- Ballast inside the dry motor box of a pool robot, to set its weight in water and keep it upright.
- Two equal pieces lie one on the other; each must weigh 170 to 180 g.
- Datum: midway between two bosses that take 4.2 mm tapping screws, at 20 mm to each side on the long axis.
- The bed is level with these bosses.
- Two more bosses, 8.5 mm across, rise 5 mm above the bed at 44 mm to each side and 6.5 mm forward.
- Free room: 50 mm fore and aft, 155 mm across, 25 mm high.
- Air with some condensation. No rattle when the robot tips onto a wall.
- 120,000 a year.

Steel is cheap and dense enough for the room, so flat plate will do. Blanking makes outline and holes in one stroke.

A plate of 44 x 130 x 4 mm with its holes has an area of 5,510 mm², and weighs 5,510 × 4 × 0.00785 = 173 g. Ordinary hot-rolled sheet can be 0.2 mm thinner or thicker, which gives 164 to 182 g and misses the limits. The plates must therefore be blanked from cold-rolled strip held to 3.95 to 4.15 mm, which gives 171 to 179 g. The pair stays low and leaves room on every side. At 4 mm thick, the 4.6 mm screw holes are still wider than the plate is thick, which spares the punches.

The tall bosses pass right through the lower plate and 1 mm into the upper one. Both plates therefore have the same 10 mm holes there and are interchangeable. Two screws clamp the pair to the bed, so nothing can rattle.

The corners have a 5 mm radius. The blanks are tumbled to take off the burr, then zinc plated against condensation.

The part in OpenSCAD (millimetres):

```openscad
// Trim weight.

$fn = 96;

BOX_FEET = [for (p = [[-58, 44], [-4, 88]], s = [-1, 1]) [p[0], s * p[1]]];
WEIGHT = [44, 130, 4];
WEIGHT_X = -51.5;
WEIGHT_CORNER = 5;
WEIGHT_HOLE_D = 10;
WEIGHT_SCREW_Y = 20;
WEIGHT_SCREW_D = 4.6;
WEIGHT_HOLES = concat(
    [for (i = [0, 1]) [WEIGHT_HOLE_D, [BOX_FEET[i][0] - WEIGHT_X, BOX_FEET[i][1]]]],
    [for (s = [-1, 1]) [WEIGHT_SCREW_D, [0, s * WEIGHT_SCREW_Y]]]
);

module rounded_rectangle(size, r) {
    offset(r = r)
        square([size[0] - 2 * r, size[1] - 2 * r], center = true);
}

module weight() {
    linear_extrude(height = WEIGHT[2])
        difference() {
            rounded_rectangle(WEIGHT, WEIGHT_CORNER);
            for (hole = WEIGHT_HOLES)
                translate(hole[1])
                    circle(d = hole[0]);
        }
}

weight();
```
